- Job: bear one side of a covered opening in a vehicle's load deck when a stand's foot rests on the covers.
- Worst load: half a foot's 368 kN, so 184 kN, spread over 200 mm. The foot may stand at mid-span, or on one of the two covers, 110 mm to either side of it.
- It runs between two upright webs whose faces are 650 mm apart. Both webs are backed in line behind it and can take bending.
- Datum: the deck's underside, midway between the webs.
- A ledge plate 10 mm thick and 500 mm long is fixed under the deck, centred on the datum. The covers' ends lie on it.
- Cables cross underneath, their tops 129 mm below the deck.
- Dry to damp, static load with many repeats.
- 96 needed a year.

Only 129 mm of height is free over the cables, so the rib is 125 mm deep and gets its strength from thickness: 25 mm of S355, laser-cut and welded in.

A notch 502 mm long and 10 mm deep in the top edge takes the ledge plate with 1 mm of play at either end. The rib then supports the ledge directly, and its two ends reach up to the deck.

Resting freely on its ends it would be overloaded: 25.3 kNm on the 115 mm notched section is 459 MPa. It therefore relies on being welded to both webs as a built-in beam. With the foot at mid-span, the ends then take 14.5 kNm, or 222 MPa on 125 mm, and the notched middle 10.8 kNm, or 196 MPa. With the foot on one cover, the nearer end takes 16.8 kNm, or 258 MPa, against a yield of 345 MPa for S355 of this thickness.

The end welds are what matters here, and the profile stays a plain flat cut. But on square ends a pair of fillets with 8 mm throats would carry about 400 MPa, which is too much. Both ends are therefore bevelled at 45 degrees from both sides, each bevel 11.5 mm deep, which leaves a root face of 2 mm against the web. They are welded through the full 25 mm: once one side is filled, the root is gouged out from the other before that is welded.

The part in CadQuery (millimetres):

```python
"""Bay rib. Bears the ledge under the covers' ends, from cross web to cross web."""

import cadquery as cq

HEIGHT = 670
MAT_T, DECK_T = 5, 20
DECK_Z = HEIGHT - MAT_T - DECK_T  # the deck's underside
ROW_PITCH = 1900
WELL = 610
WEB_T = 15
SEAT = 400
COVER_LEDGE, COVER_LEDGE_T, BAY = 20, 10, ROW_PITCH / 2 - WELL - WEB_T  # BAY: half a valve bay's length
COVER_OPENING = SEAT + 2 * COVER_LEDGE
RIB_T, RIB_H, RIB_PLAY = 25, 125, 1
ROOT_FACE = 2  # what the bevels leave of an end's thickness
END_BEVEL = (RIB_T - ROOT_FACE) / 2
RIB_Z = DECK_Z - RIB_H
BAY_LEDGE = COVER_OPENING + 3 * COVER_LEDGE

notch = (
    cq.Workplane("XY", origin=(0, DECK_Z, 0))
    .rect(BAY_LEDGE + 2 * RIB_PLAY, 2 * COVER_LEDGE_T)
    .extrude(RIB_T)
)

rib = (
    cq.Workplane("XY", origin=(0, RIB_Z, 0))
    .box(2 * BAY, RIB_H, RIB_T, centered=(True, False, False))
    # both ends are bevelled from both sides, to be welded to the webs through the full thickness
    .edges("|Y")
    .chamfer(END_BEVEL)
    .cut(notch)
)

result = rib
```
